Base of a 4U rack case, standing on a shelf; 3,000 a year. Datum: x from centre, y forward from rear, z up from underside, mm.

Outside 436 wide, 450 long. Panels and seats need 3 mm rivets, heads flush. Walls: y 10 (z 12, 80, 148); y 443 (z 38.5, 138.5); z 152.5 (y 152 and 321, each also ±27.5). Floor: y 8 (x −76, 44, 164); y 443 (x ±60, ±180).

M4 ear screws pass at y 443, z 16, 76, 101, 161. Brackets need M4 threads at z 20, y 40, 130, 330, 410. M3 posts: ATX/EATX pattern, hole A at x 173.87, y 29.26; left wall y 230, 384, z 43.5, 130.5.

A 1 mm lid rests at z 174.5, flush with the walls, M3 threads at z 168.5, y 70, 362. A bezel covers the walls from y 437. A supply slides home at z 3, x −209.5 to −123.5. Posts carry 100 N.

One piece carries everything, so I fold floor and walls from a single blank of 1.0 mm galvanised DX51D. At this volume it is turret-punched and bent on a brake, eight bends in all.

From z 158 each wall steps in by one thickness on a 10° slope, which lets the lid's sides lie flush. A 7.5 mm rim at the top seats the lid and stiffens the wall. Step and rim stop at y 435.5. After a 2 mm slit the wall runs straight up, so the bezel bears on a flat face.

Rivet holes are countersunk 5.5 mm at 120°. That is 0.66 mm deep, within the sheet, and the floor still lies flat on the shelf, which takes the 100 N under the posts.

Six round pads pressed 2 mm up from the floor give the supply its level at z 3 and let it slide. Nuts and posts are clinched into plain punched holes. Three more plain holes in each wall stay empty.

The part in FreeCAD (millimetres):

```python
"""Tub."""

from math import radians, tan
import FreeCAD as App
import Part
from FreeCAD import Vector

T = 1.0                     # sheet; every bend has an inside radius of one thickness
M4_CLEAR = 4.5
RIVET_SINK = (3.2, 5.5, 120)    # countersinks: hole, mouth, cone
CLINCH_HOLE = 5.4           # for a self-clinching nut M4
STUD_HOLE = 4.2             # for a self-clinching standoff or nut M3
SIDES = (-1, 1)
HALF = 218                  # half the width over the walls
INNER = HALF - T
WALL_H = 174.5              # a 1 mm lid on the rims passes 0.5 under the bezel
TUB_L = 450
RIM_W, RIM_L = 7.5, 435.5   # top flanges
JOGGLE_Z, JOGGLE_ANGLE = 158, 10    # the walls step in by one thickness for the lid, on a gentle slope
SLIT = 2
LID_SCREW_Z = 168.5
LID_SCREW_Y = (70, 362)
PADS = [(x, y) for x in (-192, -137) for y in (29, 65, 129)]    # the supply slides home level on them
PAD_D, PAD_H = 9, 2
RAIL_NUTS = [(y, 20) for y in (40, 130, 330, 410)]              # for fixed brackets: the body is too wide for slides, and stands on a shelf
BOARD_Y = 19.1              # ATX: the first row of holes stands 12.27 from the slot frame's inner face
FIRST_SLOT = 55             # middle of the bracket next to the I/O opening
FIRST_CARD = FIRST_SLOT - 7.16      # PCIe: the middle plane of its card
COL_A = FIRST_CARD + 126.03         # ATX: hole A, the board's datum
COL_B, COL_C, COL_F = COL_A - 78.74, COL_A - 124.46, COL_A - 281.94
BOARD_HOLES = [(COL_A, 10.16), (COL_C, 10.16), (COL_F, 33.02)] + [(x, y) for y in (165.1, 237.49, 322.58) for x in (COL_A, COL_C, COL_F)]
BRASS_POSTS = [(x, BOARD_Y + y) for x, y in BOARD_HOLES]
FLOOR_POSTS = BRASS_POSTS + [(COL_B, BOARD_Y + y) for y in (10.16, 165.1, 322.58)]
REAR_RIVETS = [(10, z) for z in (12, 80, 148)]
REAR_FLOOR_RIVETS = [(x, 8) for x in (-76, 44, 164)]
SEAT_Z = 159
SEAT_RIVET_PITCH, SEAT_RIVET_DROP = 27.5, 6.5
CARD_BAR_Y = 152
DRIVE_BAR_Y = 321
SEAT_RIVETS = [(y + k * SEAT_RIVET_PITCH, SEAT_Z - SEAT_RIVET_DROP) for y in (CARD_BAR_Y, DRIVE_BAR_Y) for k in (-1, 0, 1)]
SPARE_HOLES = [(CARD_BAR_Y + k * SEAT_RIVET_PITCH, SEAT_Z - SEAT_RIVET_DROP) for k in (2, 3, 4)]    # plain holes, left empty
PLATE_AT = (307, 87)
PLATE_SCREWS = [(i * 77, k * 43.5) for i in SIDES for k in SIDES]
FRONT_Y = TUB_L - 7         # line of its rivets and of the ear screws
FRONT_RIVETS = [(FRONT_Y, z) for z in (38.5, 138.5)]
FRONT_FLOOR_RIVETS = [(x, FRONT_Y) for x in (-180, -60, 60, 180)]
RACK_H = 177
MID = RACK_H / 2
EAR_SCREWS = (-72.5, -12.5, 12.5, 72.5)     # they go into clinch nuts in the front frame


def section(inset):
    """The full-length body within the sheet's outer face (inset 0) or inner face (inset T)."""
    drift = (T / 2 - inset) * tan(radians(JOGGLE_ANGLE / 2))
    step = JOGGLE_Z + T / tan(radians(JOGGLE_ANGLE)) + drift
    x = HALF - inset
    right = [(x, inset), (x, JOGGLE_Z + drift), (x - T, step), (x - T, WALL_H - inset)]
    left = [(-u, z) for u, z in reversed(right)]
    outline = Part.makePolygon([Vector(u, 0, z) for u, z in right + left + right[:1]])
    body = Part.Face(outline).extrude(Vector(0, TUB_L, 0))
    lengthwise = [e for e in body.Edges if e.BoundBox.YLength > 1]
    body = body.makeFillet(2 * T - inset, [e for e in lengthwise if abs(e.CenterOfMass.z - step) > 0.01])
    lengthwise = [e for e in body.Edges if e.BoundBox.YLength > 1]
    return body.makeFillet(T + inset, [e for e in lengthwise if abs(e.CenterOfMass.z - step) < 0.01])


def rivet_sink(at, into):
    """A countersunk rivet hole through the sheet, from its outer face."""
    hole, mouth, angle = RIVET_SINK
    cone = Part.makeCone(mouth / 2, 0, mouth / 2 / tan(radians(angle / 2)), at, into)
    return Part.makeCylinder(hole / 2, T, at, into).fuse(cone)


WALL_RIVETS = REAR_RIVETS + FRONT_RIVETS + SEAT_RIVETS
FLOOR_RIVETS = FRONT_FLOOR_RIVETS + REAR_FLOOR_RIVETS
EAR_HOLES = [(FRONT_Y, MID + z) for z in EAR_SCREWS]
LID_NUTS = [(y, LID_SCREW_Z) for y in LID_SCREW_Y]
PLATE_POSTS = [(PLATE_AT[0] + y, PLATE_AT[1] + z) for y, z in PLATE_SCREWS]

x, shoulder = HALF - T / 2, JOGGLE_Z - 2

# folded sheet, open between the top flanges
tub = section(0).cut(section(T))
opening = INNER - RIM_W
tub = tub.cut(Part.makeBox(2 * opening, TUB_L, 10, Vector(-opening, 0, WALL_H - 5)))

# the rims stop short of the front; plain tabs stand beyond the slits
tub = tub.cut(Part.makeBox(2 * HALF + 10, TUB_L, WALL_H, Vector(-HALF - 5, RIM_L, shoulder)))
for s in SIDES:
    tub = tub.fuse(Part.makeBox(
        T, TUB_L - RIM_L - SLIT, WALL_H - T - shoulder,
        Vector(s * x - T / 2, RIM_L + SLIT, shoulder),
    ))
tub = tub.removeSplitter()

# pressed pads
pad = Part.makeCone(PAD_D / 2 + PAD_H, PAD_D / 2, PAD_H)
for px, py in PADS:
    tub = tub.fuse(pad.translated(Vector(px, py, T))).cut(pad.translated(Vector(px, py, 0)))

X, Z = Vector(1, 0, 0), Vector(0, 0, 1)

holes = [rivet_sink(Vector(s * HALF, y, z), X * -s) for s in SIDES for y, z in WALL_RIVETS]
holes += [rivet_sink(Vector(u, y, 0), Z) for u, y in FLOOR_RIVETS]
holes += [Part.makeCylinder(STUD_HOLE / 2, T, Vector(u, y, 0), Z) for u, y in FLOOR_POSTS]
# through both walls
for diameter, places in (
    (CLINCH_HOLE, RAIL_NUTS),
    (M4_CLEAR, SPARE_HOLES + EAR_HOLES),
    (STUD_HOLE, LID_NUTS),
):
    holes += [Part.makeCylinder(diameter / 2, 2 * HALF, Vector(-HALF, y, z), X) for y, z in places]
# left wall only
holes += [Part.makeCylinder(STUD_HOLE / 2, T, Vector(-HALF, y, z), X) for y, z in PLATE_POSTS]

tub = tub.cut(holes)

result = tub
Part.show(result)
```
